Two a cart, 200 a year: the part that holds a disc brake's caliper on the steel knuckle of a steered front wheel.

Datum: the wheel's axis, and a flat seat on the knuckle, 50 mm wide fore and aft and about 100 mm high.

- A boss of 48 mm diameter rises 19 mm from the middle of the seat.
- The caliper has two M10 threads, 85 mm ahead of the axis and 35 mm above and below it. Its mounting face lies 8 mm outboard of the seat.
- The disc's middle plane lies 48 mm outboard of the seat, and the disc runs 0.3 mm from the caliper's slot.
- Braking: 300 N m, which acts at a radius of 88 mm.
- Everything must stay within 140 mm of the axis, inside the rim.
- Water, salt and stones.

Seat and caliper are 8 mm apart, so a flat 8 mm plate fills the space without spacers. The brake pulls with 300 N m / 88 mm = 3.4 kN, 44 mm outboard of the plate's middle, which twists it with 150 N m. On the line through the bolt holes that makes about 90 MPa of shear. S355 takes that, and it welds well to the knuckle.

The laser cuts the whole shape. A bore of 48.3 mm slips over the boss and centres the plate for welding. A ring 13 mm wide remains round it. From there the outline widens toward the caliper and leaves at least 8 mm of steel round the two 10.5 mm holes, so the bolt heads bear fully. The farthest corners stay inside 112 mm. With 0.3 mm at the disc, the plate must be clamped flat on its seat during welding.

The part in CadQuery (millimetres):

```python
"""Front caliper plate."""

import cadquery as cq

CLEAR = {4: 4.5, 5: 5.5, 6: 6.6, 8: 9, 10: 10.5, 12: 13}
KNUCKLE_BOSS = (48, 46)
CALIPER_PLATE_T = 8
CALIPER_BOLTS = [(85, 35), (85, -35)]

bore = KNUCKLE_BOSS[0]

r, (x, y) = bore / 2 + 13, CALIPER_BOLTS[0]

result = (
    cq.Workplane("XY")
    .polyline([(-r, -r), (x + 15, -y - 15), (x + 15, y + 15), (-r, r)])
    .close()
    .extrude(CALIPER_PLATE_T)
    .edges("|Z and <X")
    .fillet(r - 4)
    .edges("|Z and >X")
    .fillet(14)
    .faces(">Z")
    .workplane(origin=(0, 0, 0))
    .hole(bore + 0.3)
    .pushPoints(CALIPER_BOLTS)
    .hole(CLEAR[10])
)
```
